A 36 mm speaker in a talking toy needs a closed space behind it and must be pressed onto a foam ring in front, which seals when squeezed from 2 to 1.4 mm. Taking the back of the speaker's rim as z 0, that rim is flat from 15.4 to 18 mm radius, the magnet is 20 mm across and ends at z 7, two bosses for 2.2 x 7 mm screws end at z 3.6, 24 mm to either side, and other parts begin at z 16.6. Two wires of 0.9 mm must leave at the rim, the toy is dropped from 850 mm, and 30,000 are made a year.

One part can both close the air space and clamp the speaker. It is a round ABS cup, moulded, with its 1.7 mm edge standing on the rim's flat.

Two ears, 2 mm thick, land on the bosses at z 3.6. The bosses therefore set how far the foam is squeezed, whatever the screw's torque. Of each 7 mm screw, 5 mm goes into the boss.

The cup is 13 mm deep with a 1.8 mm roof. That leaves 4.2 mm behind the magnet and about 6 cm³ of air, and keeps 3.6 mm from the parts behind.

A notch of 2.4 x 2.4 mm in the edge lets the wires be laid in rather than threaded, and is then sealed with glue. The mould parts at the ears and is gated at one of them.

The part in CadQuery (millimetres):

```python
"""Speaker cup. Origin on the back of the speaker's rim, z toward the rear."""

import cadquery as cq

SMALL_SCREW = dict(d=2.2, length=7, pilot=1.75, clear=2.6, boss=4.6, bore=4.8)
SPEAKER_D = 36
SPEAKER_RIM = 3
SPEAKER_Y = -39.6
CUP_DEEP, CUP_EAR_X, CUP_EAR_Y, CUP_NOTCH = 13, 24, -33, 2.4


r, ear = SPEAKER_D / 2, CUP_EAR_Y - SPEAKER_Y - SPEAKER_RIM
cup = (
    cq.Workplane("XZ")
    .polyline([
        (r - 1.7, 0),
        (r, 0),
        (r + 0.1, ear),
        (r - 0.1, CUP_DEEP - 1.5),
        (r - 1.6, CUP_DEEP),
        (0, CUP_DEEP),
        (0, CUP_DEEP - 1.8),
        (r - 2.5, CUP_DEEP - 1.8),
        (r - 1.9, CUP_DEEP - 2.4),
    ])
    .close()
    .revolve(360, (0, 0), (0, 1))
)
ears = (
    cq.Workplane("XY", origin=(0, 0, ear))
    .slot2D(2 * CUP_EAR_X + 7, 7)
    .pushPoints([(-CUP_EAR_X, 0), (CUP_EAR_X, 0)])
    .circle(SMALL_SCREW["clear"] / 2)
    .extrude(2)
    .cut(cq.Workplane("XY", origin=(0, 0, ear)).circle(r - 1).extrude(2))
)
notch = (
    cq.Workplane("XY")
    .center(0, r)
    .rect(CUP_NOTCH, 6)  # the speaker's lead is laid in from the rim; the glue that seals it is left out
    .extrude(CUP_NOTCH)
)

result = cup.union(ears).cut(notch)
```
